Where a drone's arm folds, its cables cross from one metal socket to the next. Each time the arm swings through 91° the harness is drawn out over the socket's edge and slides back later. We need something in each socket that saves the insulation.

Measure from the joint face inward. The socket's bore is 26 mm to a depth of 13.5 mm, then 30.15 mm. The arm tube, 30 mm outside and 26 mm inside, goes in afterwards and stops at 15 mm. The harness is about 16 mm across: four 5.5 mm power leads and three thin ones. The two joint faces close metal to metal, so nothing may stand out beyond them. Expect dust, damp and -20 to 40 °C. There are two in each of four arms: 800 a year.

Moving cables need a smooth, round edge that insulates, and there are only 15 mm of depth to put it in. I sinter the liner from PA12. It is tough, slides well against cable and needs no mould.

The lip at the joint face has a 2.5 mm radius, so the leads never bend over a corner. The bore is 20 mm, which leaves the 16 mm harness room to slide. Toward the tube it widens to about 25 mm, so that leads drawn out of the tube don't catch on a step.

No screw or glue is needed. A flange of 29.7 x 1.5 mm drops into the larger bore, and the tube's end shuts it in against the shoulder. The body is 25.7 mm across, 0.3 less than its bore, to allow for the printed surface. The lip ends 0.3 mm short of the joint face, so the metal faces still meet.

The part in OpenSCAD (millimetres):

```openscad
// Cable liner. z runs from the joint face; the tube's end shuts its flange in.

$fn = 180;

tube_d = 30;
tube_wall = 2;
hinge_seat = 15;
liner_bore = 20;
liner_flange = 1.5;
liner_lip = 2.5;  // the harness slides over its round lip as the arm folds
print_play = 0.3;

bore = liner_bore / 2;
outside = (tube_d - print_play) / 2 - tube_wall;
flange = (tube_d - print_play) / 2;

function xy(p) = [p[0], p[1]];
function unit(v) = v / norm(v);

// Points of the arc that rounds corner p between its neighbours a and b.
function corner(a, p, b, r, steps = 16) =
    let (
        u = unit(a - p),
        v = unit(b - p),
        half = acos(u * v) / 2,
        centre = p + unit(u + v) * r / sin(half),
        from = p + u * r / tan(half) - centre,
        start = atan2(from[1], from[0]),
        sweep = sign(cross(v, u)) * (180 - 2 * half)
    )
    [for (i = [0 : steps])
        let (angle = start + sweep * i / steps)
        centre + r * [cos(angle), sin(angle)]];

// A closed outline; a third number rounds that corner.
module outline(points) {
    n = len(points);
    polygon([
        for (i = [0 : n - 1])
            let (p = points[i])
            each len(p) == 3
                ? corner(xy(points[(i + n - 1) % n]), xy(p), xy(points[(i + 1) % n]), p[2])
                : [p]
    ]);
}

// A turned piece from its half section (r, z).
module revolved(points) {
    rotate_extrude()
        outline(points);
}

revolved([
    [outside, print_play],
    [outside, hinge_seat - liner_flange],
    [flange, hinge_seat - liner_flange],
    [flange, hinge_seat],
    [bore + 1.5, hinge_seat, 1.5],
    [bore, hinge_seat / 2, 12],
    [bore, print_play, liner_lip]
]);
```
